Left side plate of an unmanned helicopter's lower body; 100 a year, outdoors. Points are (y,z) in mm, y aft of the mast, z up from the feet. Cross members end 89 from the centre plane; the outside is flush at 95.

Covers 2 thick, corners rounded to 4, then their M3 screws:
- (161,384) (-74,384) (-111,313) (126,313); (150,377) (41,377) (-69,377) (-99,320) (11,320) (121,320)
- (165,377) (212,312) (134,312); (166,361) (197,319) (147,319)
- (-84,384) (-156,384) (-233,298) (-127,298); (-95,377) (-152,377) (-217,305) (-132,305)
- (-166,229) (-261,229) (-284,177) (-192,177); (-177,222) (-256,222) (-273,184) (-197,184)
- (-249,276) (-301,276) (-301,188) (-286,188); (-269,248) (-292,196)

Truss, 2 thick, corners rounded to 3, below (106,297) (-117,297) (-187,164); M3 (-144,233). Hanger: M3 (221,301) (187,301) (151,301). M3 into bars: (97,289) (-9,289) (-115,289) (-176,172). Deck on z 392: M3 at y -140, -40, 60, 150. Deck beams, up to 0.9 kN per end in a landing: M3 at z 380.8, y -64, -56, 111, 119. Hatch: (164,392) to (231,308). Leg: M5 (-214,253) (-244,253), 380 N, 133 N m, beams behind. Straps: slots 38 x 6.5 at (70,304) (-82,304).

The plate has to hold flush covers, a deck and a sprung leg within 6 mm. I mill it from 6061-T6 plate: the rebates need a controlled depth, and the M3 threads need metal.

Each cover lies in a 2 mm rebate with 0.3 mm of play round it. Behind four of the covers I cut windows and keep a 5 mm ledge and a 12 mm boss at each screw, so the weight goes where nothing is fastened. The foremost cover keeps its full 4 mm floor.

The leg bolts through the full 6 mm, clear of any window. The beams behind it take the leg's bending, so the plate there is mainly squeezed.

The deck-beam screws are countersunk into the 4 mm floor of the largest rebate, and the cover closes over their heads. The deck's threads are 6 mm deep in the top edge and end above the rebates. Two slots of 38 x 6.5 mm lie just below the largest cover's lower edge.

The model, in CadQuery:

```python
"""Lattice left. x runs outward from its inner face, which lies 89 from the centre plane; y and z are the brief's."""

import cadquery as cq

PITCHES = {2: 0.4, 2.5: 0.45, 3: 0.5, 4: 0.7, 5: 0.8, 8: 1.25}  # ISO coarse threads
CLEAR = {2: 2.4, 2.5: 2.9, 3: 3.4, 4: 4.5, 5: 5.5}
SIDES = (1, -1)  # aft and forward of a deck beam's middle
LATTICE_T = 6
PANEL_T = 2
PANEL_GAP = 0.3
PANEL_R = 4
LEDGE = 5
LEDGE_BOSS = 12
DECK_Z = 392
LATTICE = [(164, DECK_Z), (231, 308), (226, 295), (112, 295), (106, 282), (-103, 282), (-164, 166), (-279, 166), (-298, 184), (-298, 202), (-262, 272), (-172, DECK_Z)]
STRAP_SLOTS, STRAP_SLOT = [(70, 304), (-82, 304)], (38, 6.5)
PANELS = {  # outline, screws
    "middle": ([(161, 384), (-74, 384), (-111, 313), (126, 313)], [(150, 377), (41, 377), (-69, 377), (-99, 320), (11, 320), (121, 320)]),
    "rear": ([(165, 377), (212, 312), (134, 312)], [(166, 361), (197, 319), (147, 319)]),
    "front": ([(-84, 384), (-156, 384), (-233, 298), (-127, 298)], [(-95, 377), (-152, 377), (-217, 305), (-132, 305)]),
    "lower": ([(-166, 229), (-261, 229), (-284, 177), (-192, 177)], [(-177, 222), (-256, 222), (-273, 184), (-197, 184)]),
    "nose": ([(-249, 276), (-301, 276), (-301, 188), (-286, 188)], [(-269, 248), (-292, 196)])}
TRUSS = [(106, 297), (-117, 297), (-187, 164), (32, 164), (26, 181), (16, 181), (66, 282), (106, 282)]
TRUSS_STAY = (-144, 233)
FLOOR_BARS = [(97, 289), (-9, 289), (-115, 289)]
RAIL_Z = 172
RAIL_NOSE_SCREW_Y = -176
DECK_SCREWS_Y = (-140, -40, 60, 150)
DECK_BEAMS_Y = (-60, 115)
DECK_BEAM_SCREW = (4, 380.8)
HANGER_UPPER = [(221, 301), (187, 301), (151, 301)]
LEG_SCREWS = [(-214, 253), (-244, 253)]


def holes(points, d):
    """Pins that cut holes right through the lattice."""
    return cq.Workplane("YZ").pushPoints(points).circle(d / 2).extrude(LATTICE_T)


def tapped(d, depth, spare=3):
    """A blind thread down from the origin, with the tap drill some pitches deeper."""
    core = d - PITCHES[d]
    drill = depth + spare * PITCHES[d]
    return (
        cq.Workplane("XZ")
        .polyline([(0, 0), (d / 2, 0), (d / 2, -depth), (core / 2, -depth), (core / 2, -drill), (0, -drill - 0.3 * core)])
        .close()
        .revolve(360, (0, 0, 0), (0, 1, 0))
    )


def rebate(points, r):
    """The seat of a panel in the outer face, with rounded corners."""
    return (
        cq.Workplane("YZ", origin=(LATTICE_T - PANEL_T, 0, 0))
        .polyline(points)
        .close()
        .offset2D(PANEL_GAP, "intersection")
        .extrude(PANEL_T)
        .edges("|X")
        .fillet(r)
    )


PANEL_SCREWS = [p for _, screws in PANELS.values() for p in screws] + [TRUSS_STAY]
THROUGH_SCREWS = [*FLOOR_BARS, (RAIL_NOSE_SCREW_Y, RAIL_Z)]
DECK_BEAM_SCREWS = [(y + s * DECK_BEAM_SCREW[0], DECK_BEAM_SCREW[1]) for y in DECK_BEAMS_Y for s in SIDES]


def lattice_window(points, screws):
    """Behind a panel, the lattice keeps a ledge and a boss for each screw."""
    window = (
        cq.Workplane("YZ")
        .polyline(points)
        .close()
        .offset2D(-LEDGE - PANEL_R, "intersection")
        .extrude(LATTICE_T)
    )
    for screw in [*screws, *DECK_BEAM_SCREWS]:
        window = window.cut(holes([screw], LEDGE_BOSS + 2 * PANEL_R))
    return window.faces("<X").wires().toPending().offset2D(PANEL_R).extrude(LATTICE_T, combine=False)


def make_lattice_left():
    lattice = cq.Workplane("YZ").polyline(LATTICE).close().extrude(LATTICE_T).edges("|X").fillet(3)
    for points, _ in PANELS.values():  # rebates
        lattice = lattice.cut(rebate(points, PANEL_R + PANEL_GAP))
    lattice = lattice.cut(rebate([(120, TRUSS[0][1]), TRUSS[1], TRUSS[2], (TRUSS[2][0], 150), (120, 150)], 3.3))
    for name in ("middle", "rear", "front", "lower"):
        lattice = lattice.cut(lattice_window(*PANELS[name]))
    lattice = lattice.cut(cq.Workplane("YZ").pushPoints(STRAP_SLOTS).slot2D(*STRAP_SLOT).extrude(LATTICE_T))
    lattice = lattice.cut(holes(PANEL_SCREWS + HANGER_UPPER, 3))
    lattice = lattice.cut(holes(THROUGH_SCREWS, CLEAR[3]))
    # through holes for ISO 10642 screws
    lattice = (
        lattice.copyWorkplane(cq.Workplane("YZ", origin=(LATTICE_T - PANEL_T, 0, 0)))
        .pushPoints(DECK_BEAM_SCREWS)
        .cskHole(CLEAR[3], 2 * 1.12 * 3, 90, depth=LATTICE_T)
    )
    lattice = lattice.cut(holes(LEG_SCREWS, CLEAR[5]))
    for y in DECK_SCREWS_Y:
        lattice = lattice.cut(tapped(3, 6, spare=2).translate((LATTICE_T / 2, y, DECK_Z)))
    return lattice


result = make_lattice_left()
```
